- Fixed centre of a drone's outer-rotor motor: it holds the stator outside and the shaft's bearings inside.
- Datum: the pod's flat deck, at the shaft's axis. The deck has a 19.1 mm pilot recess, 3 mm deep, and four M3 screws come up through it on a 30 mm circle.
- Stator: 37 mm bore, 10 mm high, underside 7.5 mm above the deck.
- Two 6 x 15 x 5 mm bearings: the lower from 0 to 5 mm, the upper from 17 to 22 mm. A wave spring, 1 mm high when fitted, loads the upper one from below.
- The top of the turning bell passes over this part, 23 mm up.
- Loads: 45 N upward pull on the shaft, 1.2 N·m on the stator, 5,000 rpm.
- Cooling air must reach the windings from below, and rain must get out.
- 800 a year.

Bearing seats and stator seat must be concentric, so the base is turned from 6061-T6; windows and screw holes are then milled.

The lower bearing is pressed in under a land of 13 mm bore. The shaft's upward pull goes through its outer ring into that land, not into the press fit. The upper seat is 0.016 mm over size, so that bearing can slide on its spring and take up play.

A 19 mm pilot centres the motor on the deck. The 40 mm flange stands on four feet, 6 mm wide, with openings 4.5 mm high between them. Air enters there and rises through four windows between bearing tube and stator seat; water leaves the same way. The screws thread into the feet, where the metal runs straight down to the deck. Torque asks only 1.2/0.015/4 = 20 N of each screw. The stator is bonded on a seat of 36.96 mm.

The model, in build123d:

```python
"""Motor base. Carries the stator outside and two 696 bearings inside; cooling air enters between its feet and rises through its windows, and rain leaves the same way."""

import math
from build123d import *

BASE_D, BASE_H, BASE_PILOT, BASE_PILOT_H = 40, 7.5, 19, 1.5
BASE_SPOKE, BASE_INLET_H = 6, 4.5   # the base stands on its four spokes, and is open between them
STATOR_BORE = 37
STATOR_H = 10
BASE_TOP, BEARING_D, BEARING_W, LAND_D = 22, 15, 5, 13
MOTOR_SCREW_R = 15
PRELOAD_GAP = 1                     # a wave spring under the upper bearing, which slides in its seat
CUT = Mode.SUBTRACT


def side(y=0):
    """The plane at y, drawn in x and z; it extrudes toward -y."""
    return Plane.XZ.offset(-y)


def outline(points, plane=Plane.XY, radius=0):
    """A polygon. A third number at a corner is its radius."""
    corners = [(*p, radius)[:3] for p in points]
    if sum(a[0] * b[1] - a[1] * b[0] for a, b in zip(corners, corners[1:] + corners[:1])) < 0:
        corners.reverse()
    with BuildSketch(plane) as sketch:
        Polygon(*[c[:2] for c in corners], align=None)
        for x, y, r in corners:
            if r:
                fillet(sketch.vertices().sort_by_distance((x, y, 0))[0], r)
    return sketch.sketch


def discs(d, points=((0, 0),), plane=Plane.XY):
    with BuildSketch(plane) as sketch:
        with Locations(*points):
            Circle(d / 2)
    return sketch.sketch


def sectors(inner, outer, count, spoke, radius, start=0, plane=Plane.XY):
    """The windows between the spokes of a wheel."""
    with BuildSketch(plane) as sketch:
        Circle(outer)
        Circle(inner, mode=CUT)
        with PolarLocations(outer / 2, count, start):
            Rectangle(outer + 2, spoke, mode=CUT)
        if radius:
            fillet(sketch.vertices(), radius)
    return sketch.sketch


def ring_of(r, count, start=0, centre=(0, 0)):
    turns = [math.radians(start + 360 * i / count) for i in range(count)]
    return [(centre[0] + r * math.cos(t), centre[1] + r * math.sin(t)) for t in turns]


MOTOR_SCREWS = ring_of(MOTOR_SCREW_R, 4, 45)
STATOR_TOP = BASE_H + STATOR_H
BEARING_SEAT, SLIDING_SEAT = BEARING_D / 2 - 0.008, BEARING_D / 2 + 0.008  # N7 below, G7 above
SPRING_Z = BASE_TOP - BEARING_W - PRELOAD_GAP
BASE_SECTION = [(BEARING_D / 2 + 0.3, -BASE_PILOT_H), (BASE_PILOT / 2 - 0.3, -BASE_PILOT_H), (BASE_PILOT / 2, 0.3 - BASE_PILOT_H), (BASE_PILOT / 2, 0), (BASE_D / 2, 0), (BASE_D / 2, BASE_H),
                (STATOR_BORE / 2 - 0.02, BASE_H), (STATOR_BORE / 2 - 0.02, STATOR_TOP - 0.5), (STATOR_BORE / 2 - 0.5, STATOR_TOP), (BASE_PILOT / 2, STATOR_TOP), (BASE_PILOT / 2, BASE_TOP),
                (BEARING_D / 2 + 0.3, BASE_TOP), (SLIDING_SEAT, BASE_TOP - 0.3), (SLIDING_SEAT, SPRING_Z), (LAND_D / 2, SPRING_Z),
                (LAND_D / 2, BEARING_W), (BEARING_SEAT, BEARING_W), (BEARING_SEAT, 0.3 - BASE_PILOT_H)]


def base_windows(outer=STATOR_BORE / 2 - 1.8):
    return sectors(BASE_PILOT / 2 + 0.5, outer, 4, BASE_SPOKE, 2.6, 45)


def base_inlets():
    return base_windows(BASE_D / 2 + 5)


with BuildPart() as base:
    revolve(outline(BASE_SECTION, side()))
    extrude(base_windows(), STATOR_TOP, mode=CUT)
    extrude(base_inlets(), BASE_INLET_H, mode=CUT)
    extrude(discs(3, MOTOR_SCREWS), 7, mode=CUT)
    extrude(discs(2.5, MOTOR_SCREWS), 9, mode=CUT)

result = base.part
```
